A 125 kHz card reader looks down through a steel base plate at cards in the floor. This part carries it over the opening.
- Opening: 52 mm wide, and longer than the reader. It runs 58 mm forward of the reader's centre, and back into the next sensor's window.
- Reader: 58 x 46 mm body, with 2 mm thick ears and M4 holes 70 mm apart.
- Base plate: 4 mm thick, tapped M4 at the same 70 mm.
- Screws: M4 x 8, the ones used for the track sensors beside it, whose ears are 4 mm thick.
- The next sensor's edge is 32 mm from the reader's centre.
- Must not weaken the reader's field. Splashes come from below.
- 200 a year.

Metal under the coil would screen it, so the plate is plastic: 2 mm ABS sheet, laser-cut, with no tool to pay for.

The thickness follows from the screw. 2 mm of plate and the reader's 2 mm ears make 4 mm, the same as the track sensors' ears. The M4 x 8 screw then fills the 4 mm thread and ends flush with the underside, so one screw serves the reader and the track sensors.

A plain plate of 84 x 54 mm would cover the whole reader body, but it wouldn't close the opening against splashes: with its edges 27 mm from the centre, 5 mm would stay open behind it, up to the neighbouring sensor, and 31 mm ahead of it. So a tongue 60 mm wide reaches 62 mm forward of the centre. It laps the opening by 4 mm at its end and on both sides, and passes between the caster brackets, whose corners lie 33.8 mm to each side, with 3.8 mm to spare. The rear edge lies 31 mm from the centre, 1 mm short of the sensor. That slit is left so that the two can be fitted side by side, and a few drops can still come through it. Over all the plate measures 84 x 93 mm. Two 4.5 mm holes take the screws.

The part in build123d (millimetres):

```python
"""Reader plate."""

from build123d import *

READER_PITCH = 70
READER_PLATE_T = 2
READER_TONGUE = (60, 62)  # width, and reach forward of the reader's centre; it laps the opening by 4
CLEAR = {3: 3.4, 4: 4.5, 5: 5.5, 6: 6.6, 8: 9}
SIDES = (1, -1)  # left, right


def pierce(spots, d):
    """Round holes in the sketch that is being drawn."""
    with Locations(*spots):
        Circle(d / 2, mode=Mode.SUBTRACT)


with BuildPart() as part:
    with BuildSketch():
        with Locations((0, 2)):  # from 27 ahead of the reader's centre to 31 behind it, 1 short of the next sensor
            RectangleRounded(READER_PITCH + 14, 58, 5)
        RectangleRounded(*READER_TONGUE, 5, align=(Align.CENTER, Align.MAX))  # forward is -y
        pierce([(i * READER_PITCH / 2, 0) for i in SIDES], CLEAR[4])
    extrude(amount=READER_PLATE_T)

result = part.part
```
